In an oil-filled underwater thruster, this piece closes the front of the motor tube, holds the shaft's front bearing and takes in the cable. The tube's front face is the datum: the tube is 76 mm outside with a 62 mm bore, widened to 64 for the first 11 mm, where three M4 screws enter 7 mm in; the bearing (26 x 8 mm, on a 1 mm wave washer) ends 22 mm aft; and a 22 mm encoder with a 28 mm flange sits 3 mm forward, facing the shaft. A dome with three M3 screws on a 33 mm radius clamps a diaphragm, 58 mm across and moving in a 50 mm bore, 43 mm forward; a 7/16-20 connector points sideways 22 mm forward and an M5 zinc anode 5.5 forward; motor leads pass aft, air must be bled, the oil stays within 0.3 bar of the sea, and eight are needed a year.

With the oil at sea pressure the walls carry almost nothing, so the shape follows the fits. All the main ones are round about one axis: it is turned from 6061-T6 and anodised. The film insulates, so the anode's M5 thread and the three M4 threads are cut after it; through them, and through bare countersinks in the tube, the anode protects both pieces.

A 50 mm room, 40 mm deep, gives the diaphragm its bore and the leads space to turn. The connector's thread breaks into this room from a flat spot face, where its O-ring can seal.

The spigot has one O-ring, placed beyond the screws. A step of 63.8 mm fills the tube's widened mouth and takes the screw threads, so the ring slides past the screw holes without being cut.

The bearing's bore is 9 mm deep, for the bearing and its washer, and lets the bearing float lengthwise. Two 6 mm holes beside it let the motor leads and the oil pass aft. The encoder sits in a 22 mm hole through the wall between. A sealed M5 hole in the side lets the air out during filling. With this hole on top, the 6 mm holes reach only 3 mm above the axis, and the air over them stays round the motor. So the thruster is first stood dome up, which lets that air rise into the room, then laid with the M5 hole on top; this is repeated until only oil comes.

The model, in CadQuery:

```python
"""Pod head. z runs aft, and the tube's front face lies at z = 55."""

from math import cos, radians, sin, tan
import cadquery as cq

PORT_THREAD, POWER_THREAD = 11.11, 19.05  # 7/16-20 and 3/4-16 UNF, the studs of wet-mate bulkhead connectors
PITCH = {3: 0.5, 4: 0.7, 5: 0.8, 6: 1, 8: 1.25, 10: 1.5, 12: 1.75, 24: 1.5, PORT_THREAD: 1.27, POWER_THREAD: 1.588}
TAP_DRILL = {3: 2.5, 4: 3.3, 5: 4.2, 6: 5, 8: 6.8, 10: 8.5, 12: 10.2, 24: 22.5, PORT_THREAD: 9.9, POWER_THREAD: 17.5}
SUNK_HEAD = 2.24
DRILL_POINT = 118
UP = (0, 0, 1)
DOWN = (0, 0, -1)
SIDES = (-1, 1)


def polar(r, angle):
    return r * cos(radians(angle)), r * sin(radians(angle))


def tapped(at, out, size, depth):
    """A tapped hole, drilled three pitches deeper than its thread."""
    return at, out, TAP_DRILL[size], depth + 3 * PITCH[size], size, depth


def radial(r, angle, z):
    """Mouth and outward direction of a hole that points at the z axis."""
    return (*polar(r, angle), z), (*polar(1, angle), 0)


POD_D = 76
POD_R = POD_D / 2
HEAD_Z = 12
TUBE_Z = 55
FIT = 0.05
OIL_ROOM, OIL_ROOM_Z, ENCODER_D, HEAD_SPIGOT, HEAD_END = 50, 52, 22, 62, 77  # dome and head have the diaphragm's bore
DOME_SCREW_R = 33
POD_SCREW_ANGLES = (30, 150, 270)
DIAPHRAGM_D = 58
DIAPHRAGM_SEAT = 1.2
WIRE_WAY_R, WIRE_WAY_D, POD_PORT_Z, POD_PORT_R, POD_PORT_FACE = 19, 6, 33, 36, 23
POD_SCREW_Z, POD_SCREW_R = (62, 158), 37.7
POD_GROOVE = (2.7, 1.5)
HEAD_GROOVE_Z = 69
RELIEF_STEP, RELIEF_LENGTH = 1, 11  # a wider mouth, in which O-rings pass cross holes untouched
PILOT_PLAY = 0.2
FRONT_BEARING = (10, 15.1, 26, 8)
WAVE_WASHER = (21, 25.8, 1)
PENCIL_STUD = 6
PENCIL_Z = 49.5
HEAD_PORT = tapped(*radial(POD_PORT_R, 0, POD_PORT_Z), PORT_THREAD, 16)
PENCIL_HOLE = tapped(*radial(POD_R, 0, PENCIL_Z), 5, PENCIL_STUD + 1.5)
OIL_SINK = 5 * SUNK_HEAD + 2 * (POD_R - POD_SCREW_R)
BLEED_HOLE = (*tapped(*radial(POD_R, 90, POD_PORT_Z), 5, 17), OIL_SINK)
HEAD_HOLES = [*[tapped((*polar(DOME_SCREW_R, a), HEAD_Z), DOWN, 3, 8) for a in POD_SCREW_ANGLES],
              *[tapped(*radial(HEAD_SPIGOT / 2 + RELIEF_STEP, a, POD_SCREW_Z[0]), 4, 10) for a in POD_SCREW_ANGLES],
              *[((s * WIRE_WAY_R, 0, HEAD_END), UP, WIRE_WAY_D, HEAD_END - OIL_ROOM_Z + 1) for s in SIDES], BLEED_HOLE]


def facing(at, out):
    """The plane whose z axis points along out."""
    return cq.Plane(origin=at, normal=out)


def lathe(*points):
    """Revolves an outline of (diameter, z) about z."""
    outline = [(d / 2, z) for d, z in points]
    return cq.Workplane("XZ").polyline(outline).close().revolve(360, (0, 0, 0), (0, 1, 0))


def drilling(at, out, d, depth, tap=0, tap_depth=0, sink=0):
    cutter = lathe((0, 2), (d, 2), (d, -depth), (0, -depth - d / 2 / tan(radians(DRILL_POINT / 2))))
    if tap:
        cutter = cutter.union(lathe((0, 2), (tap, 2), (tap, -tap_depth), (0, -tap_depth)))
    if sink:
        cutter = cutter.union(lathe((0, 0), (sink, 0), (0, -sink / 2)))
    return cutter.val().moved(facing(at, out).location)


_, _, seat, width = FRONT_BEARING
chamfer = 0.5
spigot = HEAD_SPIGOT - FIT
groove_root = HEAD_SPIGOT - 2 * POD_GROOVE[1]
seat_z = HEAD_END - width - WAVE_WASHER[2]  # this bearing floats on its wave washer
diaphragm_z = HEAD_Z + DIAPHRAGM_SEAT

# The step of a spigot that fills a relieved mouth.
wide = HEAD_SPIGOT + 2 * RELIEF_STEP - PILOT_PLAY
end = TUBE_Z + RELIEF_LENGTH - PILOT_PLAY

piece = lathe(
    (DIAPHRAGM_D + 1, HEAD_Z),
    (POD_D, HEAD_Z),
    (POD_D, TUBE_Z),
    (wide, TUBE_Z),
    (wide, end - 0.5),
    (wide - 1, end),
    (spigot, end),
    (spigot, HEAD_GROOVE_Z),
    (groove_root, HEAD_GROOVE_Z),
    (groove_root, HEAD_GROOVE_Z + POD_GROOVE[0]),
    (spigot, HEAD_GROOVE_Z + POD_GROOVE[0]),
    (spigot, HEAD_END - chamfer),
    (spigot - 2 * chamfer, HEAD_END),
    (seat + 2 * chamfer, HEAD_END),
    (seat, HEAD_END - chamfer),
    (seat, seat_z),
    (ENCODER_D, seat_z),
    (ENCODER_D, OIL_ROOM_Z),
    (OIL_ROOM, OIL_ROOM_Z),
    (OIL_ROOM, diaphragm_z + chamfer),
    (OIL_ROOM + 2 * chamfer, diaphragm_z),
    (DIAPHRAGM_D + 1, diaphragm_z),
)
port_at, port_out = HEAD_PORT[:2]
piece = piece.cut(cq.Workplane(facing(port_at, port_out)).circle(POD_PORT_FACE / 2).extrude(5))
for hole in [HEAD_PORT, PENCIL_HOLE, *HEAD_HOLES]:
    piece = piece.cut(drilling(*hole))

result = piece
```
